Top housing of a folding toy quadcopter. Datum: centreline, and the plane of the hinge axes (z = 0).
- Four arms at 90 degrees; axes 25 mm out, knuckles 16.8 mm wide, on 2 mm steel pins 23 mm long with 3.2 mm heads. They fold 80 degrees down. Lobes on the middle 6.2 mm of each knuckle reach 4.1 mm from its axis.
- Open arms butt on it at radius 23.6, from z = 2.3 to 4.1.
- The outside continues the arms' sphere: radius 50, centred at z = -40.
- Behind each knuckle stands a steel leaf, 22.6 x 4.8 x 0.4, back at radius 21.8, mid-height z = -0.3, pressing inward with up to 37 N at its ends as the lobes pass it. Its upper edge slopes down from 3.8 mm either side of its middle, lies 1.8 mm lower from 7.3 to 9.8 mm, and rises again in an ear at each end.
- A 30.5 mm round button, flanged to 32.2 mm with the flange's top at z = 5.6, moves in the middle.
- Circuit board: top at z = 1.7, four 3 mm bore grommets at radius 18.4 on the diagonals. One edge has a notch 2 mm wide, centred at y = -8 and cut in to x = 16.4 (x and y run along the arms).
- A frame closes it at z = -2.9, with four 1.4 mm screws at radius 22.8 on the diagonals.
- Worst load: 0.78 N·m lifting one arm.
- Indoors; 100,000 a year.

The 0.78 N·m decides this part. It reaches the shell about 3 mm above the pin, as roughly 250 N on the edge of a 0.9 mm crown. So a lintel, 3 mm deep from radius 20.6 to 23.6, backs each edge, and haunches take it 1.8 mm down into the cheeks and the leaf's seats. Over the middle 7 mm the lintel is cut back to clear the knuckle's lobes, so there the edge itself is only the 0.9 mm crown.

I mould it in ABS, parted at the rim. The pin bores lie across the pull, so each of four slides cores one line through both cheeks. The bores are 1.97 mm for a press fit on the 2 mm pin, with a recess for the head on one side.

A 30.9 mm opening leaves 0.2 mm round the button, and a collar stops its flange with 0.3 mm of free play. Four posts step from 4.2 to 3 mm for the board's grommets. A fin at one side fits a notch in the board, so it goes in one way only. Bosses of about 3 mm take the frame's screws.

The model, in CadQuery:

```python
"""Hub shell."""

import math
import cadquery as cq

BALL_R, BALL_Z = 50, 43
HINGE_R, HINGE_Z = 25, 83
WALL, RIB_T, DRAFT, RIB_DRAFT, PLAY = 0.9, 1.2, 1, 0.6, 0.1
SHORT_SCREW, LONG_SCREW = 4, 5
PILOT_D, CLEAR_D, BOSS_D, TIP_ROOM = 1.1, 1.6, 3.2, 0.5
HUB_HALF, HUB_WAIST, WAIST_R = 27.7, 24.9, 27.4
HUB_FLOOR = -2.9
FACET_FROM, FACET_SLOPE = 20, 41
CROWN_EDGE = 23.6  # the open arm's shoulder butts on it, and it takes the lift
CHEEK_Y, CHEEK_FROM, CHEEK_R = 8.65, 22.8, 2.6
HUB_SCREW_R = 22.8
CAP_D = 30.5
CAP_GAP = 0.2
CAP_SEAT = 5.6
CAP_FREE = 0.3
LINTEL_FROM, LINTEL_Z = 20.6, 2.3
HAUNCH_FROM, HAUNCH_FULL, HAUNCH_TO, HAUNCH_DROP = 4, 7.5, 9.5, 1.8  # each lintel deepens into its cheeks
FRAME_T = 1
PIN_HEAD_D = 3.2
PIN_SEAT_Y = 11.5
PIN_GRIP = 1.97
KNUCKLE_R = 2.5
LOBE_THROW, LOBE_R, LOBE_ANGLE, LOBE_Y = 2.7, 1.4, 45, 3.1
LEAF_L = 22.6
LEAF_W = 4.8
LEAF_T = 0.4
LEAF_SPAN = 20.6
LEAF_PRELOAD, LEAF_SEAT_T = 0.5, 1.5  # the flat leaf is drawn this far into the lobes; the pin's play takes 0.1 of it
BOARD_T = 0.8
BOARD_Z = 0.9
BOARD_SCREW_R = 18.4
GROMMET_BORE = 3
GROMMET_LIP = 0.7
GROMMET_SQUEEZE = 0.15
POST_D = 4.2
BOARD_KEY_AT = (16.8, -8)
BOARD_KEY_W = 1.2


def polar(radius, angle):
    return radius * math.cos(math.radians(angle)), radius * math.sin(math.radians(angle))


def tan(angle):
    return math.tan(math.radians(angle))


HUB_CENTRE = (0, 0, BALL_Z - HINGE_Z)
SWITCH_Z = BOARD_Z + BOARD_T
POST_Z, POST_END = SWITCH_Z + GROMMET_LIP - GROMMET_SQUEEZE, BOARD_Z - GROMMET_LIP + GROMMET_SQUEEZE
LOBE = polar(LOBE_THROW, 180 + LOBE_ANGLE)  # its centre, in x and z
LEAF_X, LEAF_Z = HINGE_R + LOBE[0] - LOBE_R + LEAF_PRELOAD - LEAF_T, LINTEL_Z - 2 * PLAY - LEAF_W / 2  # its back and its middle


def ball(radius, centre):
    return cq.Workplane(cq.Plane(origin=centre, xDir=(0, 0, -1), normal=(0, 1, 0))).sphere(radius)


def peg(d, z0, z1, at=(0, 0), draft=RIB_DRAFT):
    """A round boss or core pin of diameter d at z0, which narrows toward z1."""
    if not draft:
        return cq.Workplane("XY", origin=(*at, z0)).circle(d / 2).extrude(z1 - z0)
    height = abs(z1 - z0)
    cone = cq.Solid.makeCone(d / 2, d / 2 - height * tan(draft), height, cq.Vector(*at, z0), cq.Vector(0, 0, z1 - z0))
    return cq.Workplane(obj=cone)


def rib(length, width, z0, z1, at=(0, 0), draft=RIB_DRAFT):
    """A block of that length and width at z0, which narrows toward z1."""
    less = 2 * abs(z1 - z0) * tan(draft)
    return (
        cq.Workplane("XY", origin=(*at, z0))
        .rect(length, width)
        .workplane(offset=z1 - z0)
        .rect(length - less, width - less)
        .loft(ruled=True)
    )


def slab(x0, x1, y0, y1, z0=-BALL_R, z1=BALL_R):
    return cq.Workplane("XY", origin=(x0, y0, z0)).box(x1 - x0, y1 - y0, z1 - z0, centered=False)


def drafted(x0, x1, y0, y1, z0, z1):
    """A block with those sides at z0, which narrows toward z1."""
    return rib(x1 - x0, y1 - y0, z0, z1, ((x0 + x1) / 2, (y0 + y1) / 2))


def pilot(z0, depth, at=(0, 0)):
    """The hole for a tapping screw that enters at z0 and goes up, with its lead-in."""
    lead = (CLEAR_D - PILOT_D) / 2
    cone = cq.Solid.makeCone(CLEAR_D / 2, PILOT_D / 2, lead, cq.Vector(*at, z0), cq.Vector(0, 0, 1))
    return peg(PILOT_D, z0, z0 + depth, at).union(cq.Workplane(obj=cone))


def around(shape, angles=(0, 90, 180, 270)):
    copies = cq.Workplane("XY")
    for angle in angles:
        copies.add(shape.rotate((0, 0, 0), (0, 0, 1), angle))
    return copies


def both_sides(shape):
    return cq.Workplane("XY").add(shape).add(shape.mirror("XZ"))


DIAGONALS = (45, 135, 225, 315)


def hub_outline(half, inset=0.0):
    """A square on the hub's floor, with its corners cut away by the four round waists."""
    centre = polar(HUB_WAIST + WAIST_R, 45)[0]
    end = centre - math.sqrt((WAIST_R + inset) ** 2 - (centre - half) ** 2)
    waist = polar(HUB_WAIST - inset, 45)[0]
    return (
        cq.Workplane("XY", origin=(0, 0, HUB_FLOOR))
        .moveTo(half, -end)
        .lineTo(half, end)
        .threePointArc((waist, waist), (end, half))
        .lineTo(-end, half)
        .threePointArc((-waist, waist), (-half, end))
        .lineTo(-half, -end)
        .threePointArc((-waist, -waist), (-end, -half))
        .lineTo(end, -half)
        .threePointArc((waist, -waist), (half, -end))
        .close()
    )


def hub_crown(inset=0.0):
    """The top of the ball, with a facet between each two arms."""
    start = (FACET_FROM, 0, HUB_CENTRE[2] + math.sqrt(BALL_R**2 - FACET_FROM**2))
    slope = math.radians(FACET_SLOPE)
    facet = (
        cq.Workplane(cq.Plane(origin=start, xDir=(0, 1, 0), normal=(math.sin(slope), 0, math.cos(slope))))
        .workplane(offset=-inset)
        .circle(BALL_R / 2)
        .extrude(BALL_R / 5)
    )
    return ball(BALL_R - inset, HUB_CENTRE).cut(around(facet, DIAGONALS))


def hub_room(wall=WALL):
    """The inside of the hub shell, with the four mouths in which the arms turn."""
    mouth = rib(4 * HINGE_R, 2 * CHEEK_Y, HUB_FLOOR, CAP_SEAT)
    outer_mouth = mouth.intersect(slab(CROWN_EDGE, CROWN_EDGE + HINGE_R, -2 * CHEEK_Y, 2 * CHEEK_Y))
    return (
        hub_outline(CHEEK_FROM + WALL - wall, wall)
        .extrude(BALL_R + HUB_CENTRE[2] - HUB_FLOOR, taper=DRAFT)
        .union(around(mouth, (0, 90)))
        .intersect(hub_crown(wall))
        .union(around(outer_mouth))
    )


def along_hinge(d, y0, y1, x=0.0):
    plane = cq.Plane(origin=(x, y0, 0), xDir=(0, 0, -1), normal=(0, 1, 0))
    return cq.Workplane(plane).circle(d / 2).extrude(y1 - y0)


def leaf_seat():
    """The block behind one cheek on which an end of the detent's leaf bears."""
    lean = (LEAF_Z + LEAF_W / 2 - HUB_FLOOR) * tan(RIB_DRAFT)
    block = drafted(LEAF_X - LEAF_SEAT_T, HINGE_R, LEAF_SPAN / 2 - lean, LEAF_SPAN, CAP_SEAT, HUB_FLOOR)
    return block.cut(drafted(LEAF_X - lean, HUB_HALF, 0, LEAF_L / 2 + 2 * PLAY + lean, HUB_FLOOR, CAP_SEAT))


def haunch():
    """Ties one end of a lintel into its cheek and the leaf's seat, round a pocket for the leaf's ear."""
    low, end = LINTEL_Z - HAUNCH_DROP, LEAF_L / 2 - 4 * PLAY
    return (
        cq.Workplane("YZ", origin=(LINTEL_FROM, 0, 0))
        .polyline([(HAUNCH_FROM, LINTEL_Z), (HAUNCH_FULL, low), (end, low), (end, LINTEL_Z)])
        .close()
        .extrude(CROWN_EDGE - LINTEL_FROM)
        .intersect(drafted(LINTEL_FROM, HINGE_R, 0, LEAF_L, LINTEL_Z, low))
        .cut(drafted(LEAF_X - 3 * PLAY, HINGE_R, HAUNCH_TO, LEAF_L, low, LINTEL_Z))
    )


def make_hub_shell():
    reach = HUB_HALF / 1.5
    cheeks = along_hinge(2 * CHEEK_R, -reach, reach, HINGE_R).union(
        rib(2 * CHEEK_R, 2 * reach, 0, HUB_FLOOR, (HINGE_R, 0), draft=0)
    )
    shell = (
        hub_crown()
        .union(around(cheeks))
        .intersect(hub_outline(HUB_HALF).extrude(BALL_R / 3, taper=DRAFT))
        .cut(hub_room())
    )

    # Lintels that back each open stop and tie its cheeks, clear of the knuckle and its lobes; seats for the leaves
    lintel = (
        slab(LINTEL_FROM, CROWN_EDGE, -LEAF_SPAN / 2, LEAF_SPAN / 2, LINTEL_Z, BALL_R / 3)
        .union(both_sides(haunch()))
        .cut(along_hinge(2 * (KNUCKLE_R + 2 * PLAY), -CHEEK_Y, CHEEK_Y, HINGE_R))
        .cut(along_hinge(2 * (LOBE_THROW + LOBE_R + 2 * PLAY), -LOBE_Y - 4 * PLAY, LOBE_Y + 4 * PLAY, HINGE_R))
    )
    room = hub_room(WALL / 2)
    seat = leaf_seat()
    features = cq.Workplane("XY")
    for feature in (lintel, seat, seat.mirror("XZ")):
        features.add(around(feature.intersect(room)))
    shell = shell.union(features)

    # Collar for the cap, posts and key for the flight board, and bosses for the frame
    collar = peg(CAP_D + 2 * (CAP_GAP + WALL), CAP_SEAT + CAP_FREE, BALL_R / 3, draft=0)
    key = rib(2 * RIB_T, BOARD_KEY_W, CAP_SEAT + WALL, BOARD_Z, (BOARD_KEY_AT[0] + RIB_T, BOARD_KEY_AT[1]))
    post = peg(POST_D, CAP_SEAT + WALL, POST_Z, (BOARD_SCREW_R, 0)).union(
        peg(GROMMET_BORE, POST_Z, POST_END, (BOARD_SCREW_R, 0))
    )
    boss = peg(BOSS_D, CAP_SEAT, HUB_FLOOR, (HUB_SCREW_R, 0))
    inner = cq.Workplane("XY").add(collar).add(key).add(around(post, DIAGONALS)).add(around(boss, DIAGONALS))
    crown = hub_crown(WALL / 2).val()
    shell = (
        shell.union(inner.newObject([feature.intersect(crown) for feature in inner.vals()]))
        .cut(peg(CAP_D + 2 * CAP_GAP, CAP_SEAT - WALL, BALL_R / 3, draft=0))
        .cut(around(pilot(POST_END, SHORT_SCREW + TIP_ROOM, (BOARD_SCREW_R, 0)), DIAGONALS))
        .cut(around(pilot(HUB_FLOOR, LONG_SCREW - FRAME_T + TIP_ROOM, (HUB_SCREW_R, 0)), DIAGONALS))
    )

    # Each pin goes through both cheeks, with its head sunk into one
    pin = along_hinge(PIN_GRIP, -reach, reach, HINGE_R).union(
        along_hinge(PIN_HEAD_D + 2 * PLAY, PIN_SEAT_Y, reach, HINGE_R)
    )
    return shell.cut(around(pin))


result = make_hub_shell()
```
